Behind a U-shaped drawer that passes round a basin's waste, this short wall closes the left-hand wing. It fits between the drawer side, at 0, and the wall of the central notch, at 189 mm. Heights are from the drawer walls' lower edge; the walls are 100 high.

Both neighbours carry two bolts, 7.8 mm thick, at heights 42 and 74, 7.5 mm behind this wall's front face, each taking a cam 15 mm in diameter and 12 deep, centred 34 mm from the neighbour. The drawer's 6 mm bottom has its underside at 13 and reaches 5.3 mm into the front face. A runner passes under the bottom between 1 and 25 mm from the drawer side, and its hook, a pin 5.6 mm thick and 8 long, enters from the rear at 7 mm and height 24. The drawer carries 10 kg in a damp room. Yearly need: 10,000.

The cams need 12 mm of depth with some board left, so I use 15 mm moisture-resistant MDF, 189 × 100 mm, sealed and lacquered. The cams sit in the rear face and leave the inside of the drawer clean.

A groove 6.6 mm high and 6 deep takes the bottom. At the runner's end I cut the lower corner away, 40 mm long and 13 high. That brings the edge level with the bottom's underside and leaves 15 mm beside the runner for fitting. The inner corner has a 5 mm radius, from the router's cutter.

The hook's hole is 6 mm across as bored and about 5.8 once lacquered, 0.2 more than the pin, and 10 deep for a pin of 8. It stops 5 mm short of the front face and lies 2 mm above the groove, so hook and bottom don't break into each other.

CAD program (FreeCAD, mm):

```python
"""Left back. The origin is midway along the lower edge of the front face, so the drawer side is at x = -94.5; y points up and z to the drawer's front."""

import FreeCAD as App
import Part
from FreeCAD import Vector

LEFT, RIGHT = -1, 1
HANDS = (LEFT, RIGHT)
WIDTH = 600
BOARD = 15
INSIDE = WIDTH - 2 * BOARD
CAM_BORE, CAM_DEPTH, CAM_SETBACK = 15.2, 12, 34  # sealer and lacquer bring it to the standard 15, and the bolt's bore to 8
BOLT_BORE = 8.2
RUNNER_ROOM = 21
BOX_INSIDE = INSIDE - 2 * RUNNER_ROOM
BOX_HEIGHT = 100
BOX_CAMS = (42, 74)
BOTTOM = 6
BOTTOM_LIFT = 13
GROOVE_WIDTH, GROOVE_DEPTH = 6.6, 6
GROOVE_LIFT = BOTTOM_LIFT + BOTTOM - GROOVE_WIDTH  # the walls hang on the bottom, so the groove's play lies under it
NOTCH_WIDTH = 120
SHORT_BACK = (BOX_INSIDE - NOTCH_WIDTH) / 2 - BOARD
RUNNER_CUT, RUNNER_CUT_RADIUS = 40, 5
PIN_BORE, PIN_DEPTH = 6, 10
HOOK_AT = (7, BOTTOM_LIFT + 11)


def bores(points, diameter, depth):
    """Flat-bottomed holes in the reverse of the main face."""
    return [Part.makeCylinder(diameter / 2, depth, Vector(x, y, -BOARD)) for x, y in points]


def cam_bores(length, heights, ends=HANDS):
    """A cam bore in the reverse of the main face, and a bolt bore that meets it from the end."""
    points = [(end * (length / 2 - CAM_SETBACK), y) for end in ends for y in heights]
    tools = bores(points, CAM_BORE, CAM_DEPTH)
    for end in ends:
        for y in heights:
            start = Vector(end * length / 2, y, -BOARD / 2)
            tools.append(Part.makeCylinder(BOLT_BORE / 2, CAM_SETBACK, start, Vector(-end, 0, 0)))
    return tools[0].multiFuse(tools[1:])


def drawer_wall(length):
    """A length of drawer board, grooved for the bottom."""
    board = Part.makeBox(length, BOX_HEIGHT, BOARD, Vector(-length / 2, 0, -BOARD))
    groove = Part.makeBox(length, GROOVE_WIDTH, GROOVE_DEPTH, Vector(-length / 2, GROOVE_LIFT, -GROOVE_DEPTH))
    return board.cut(groove)


length = SHORT_BACK
runner_ends = [LEFT]

wall = drawer_wall(length).cut(cam_bores(length, BOX_CAMS))
for end in runner_ends:
    runner_cut = Part.makeBox(
        2 * RUNNER_CUT, 2 * BOTTOM_LIFT, BOARD, Vector(end * length / 2 - RUNNER_CUT, -BOTTOM_LIFT, -BOARD)
    )
    upright = [edge for edge in runner_cut.Edges if edge.BoundBox.ZLength > BOARD / 2]
    wall = wall.cut(runner_cut.makeFillet(RUNNER_CUT_RADIUS, upright))
for pin in bores([(end * (length / 2 - HOOK_AT[0]), HOOK_AT[1]) for end in runner_ends], PIN_BORE, PIN_DEPTH):
    wall = wall.cut(pin)

result = wall.removeSplitter()
Part.show(result)
```
